On top of a small vertical shaft sits a 16-tooth belt pinion without flanges, 24.3 across, bore 10. It has to be held down, and its 20 mm belt must not climb off the top. The belt's back runs at a radius of 13.8 round the pinion. The shaft ends 0.5 mm below the pinion's upper face and has an M4 thread, 9 deep, for an M4 × 10 cap screw. Another belt passes 2.5 mm above that face; its two runs leave about 38 mm free between them. Speed is at most 1,042 rpm, with reversals. One piece should do both jobs, for 500 robots a year.

One flat disc under the screw can clamp the pinion and serve as the belt's upper flange. The shaft ends short, so the disc bears on the pinion's face.

It is 29 mm across. Its edge stands 0.7 mm beyond the belt's back, so the whole edge of the belt meets it, and it still fits between the two runs of the belt above. At 2 mm thick it also stays 0.5 mm below that belt, with 7.5 mm of the screw left in the shaft.

It is laser cut from DC01 sheet with a 4.5 mm hole. A turned flange on the pinion would do the same guiding, but the pinion would still need a washer to hold it.

The part in CadQuery (millimetres):

```python
"""Belt disc."""

import cadquery as cq

CLEAR = {3: 3.4, 4: 4.5, 5: 5.5, 6: 6.6, 8: 9, 10: 11}  # ISO 273 medium

DISC_THICK = 2
BELT_DISC_D = 29
outer = BELT_DISC_D
inner = CLEAR[4]
thick = DISC_THICK

result = cq.Workplane("XY").circle(outer / 2).circle(inner / 2).extrude(thick)
```
